Behind the brush roller of a floor robot, a soft lip has to stop crumbs that the roller misses, so that they stay at the suction mouth. Heights are above the floor and distances behind the wheel axis: the roller is 39 mm in diameter with its axis at 29 mm and touches the floor, the mouth's rear edge is at 47.5 mm, and the guard behind it has a groove 136 mm long from 48.7 to 50 mm, open at about 6.2 mm and closed at 10.4 mm. The lip must clear a hard floor, yield to carpet and sills, and withstand damp; output is 100,000 robots a year, and a mould of its own is not wanted.

The part has the same section from end to end, so a length cut from bought profile does the job without a mould. EPDM stays flexible and does not mind the damp.

A tongue 1.3 mm thick fills the groove, about 4 mm deep, and is glued there. Below it the lip leans forward at roughly 45 degrees and ends 1 mm above the floor, 45 mm behind the wheel axis. That brings its edge under the mouth, in front of the mouth's rear edge, where the air stream can take what it gathers. The roller's surface is still more than 8 mm ahead at that height.

The lip tapers from about 1.4 mm at its root to 0.85 mm near the edge, so it yields more easily to an obstacle than one of 1.4 mm throughout, and the bend spreads over its upper half instead of gathering at the root. At 135.6 mm it is 0.4 mm shorter than the groove, which allows for the saw cut.

CAD program (build123d, mm):

```python
"""Scraper."""

from build123d import *

DRAFT = 0.6
MOUTH_HALF = 69
SCRAPER_Y, SCRAPER_Z, SCRAPER_SLOT, SCRAPER_TOP = 45.4, 1, (48.7, 50), 10.4  # its lip; the groove for its tongue


def outline(*corners):
    """A face through these corners; a corner in square brackets is a point on an arc between its neighbours."""
    edges, ring = [], [*corners, corners[0]]
    for k, corner in enumerate(corners):
        if isinstance(corner, list):
            edges.append(Edge.make_three_point_arc(ring[k - 1], tuple(corner), ring[k + 1]))
        elif not isinstance(ring[k + 1], list):
            edges.append(Edge.make_line(corner, ring[k + 1]))
    face = Face(Wire(edges))
    return Sketch([face if face.normal_at().Z > 0 else -face])


def drafted(sketch, z0, z1, draft=DRAFT):
    """Solids that have the sketch's size at z0 and narrow toward z1; a negative draft widens them."""
    solids = [Solid.extrude(Pos(0, 0, z0) * face, (0, 0, z1 - z0)) for face in sketch.faces()]
    if draft:
        neutral = Plane((0, 0, z0), z_dir=(0, 0, z1 - z0))
        solids = [s.draft([f for f in s.faces() if abs(f.normal_at().Z) < 0.5], neutral, draft) for s in solids]
    return solids


def pad(sketch, z0, z1, draft=DRAFT, on=Plane.XY):
    add([on * s for s in drafted(sketch, z0, z1, draft)])


SCRAPER_FRONT, SCRAPER_BACK, SCRAPER_HALF = *SCRAPER_SLOT, MOUTH_HALF - 1.2
SCRAPER_SECTION = [(SCRAPER_BACK, SCRAPER_TOP), (SCRAPER_FRONT, SCRAPER_TOP), (SCRAPER_FRONT, 5.6), (SCRAPER_Y - 0.4, SCRAPER_Z + 0.6), (SCRAPER_Y + 0.2, SCRAPER_Z), (SCRAPER_BACK, 4.9)]

with BuildPart() as scraper:
    pad(outline(*SCRAPER_SECTION), -SCRAPER_HALF, SCRAPER_HALF, 0, Plane.YZ)

result = scraper.part
```
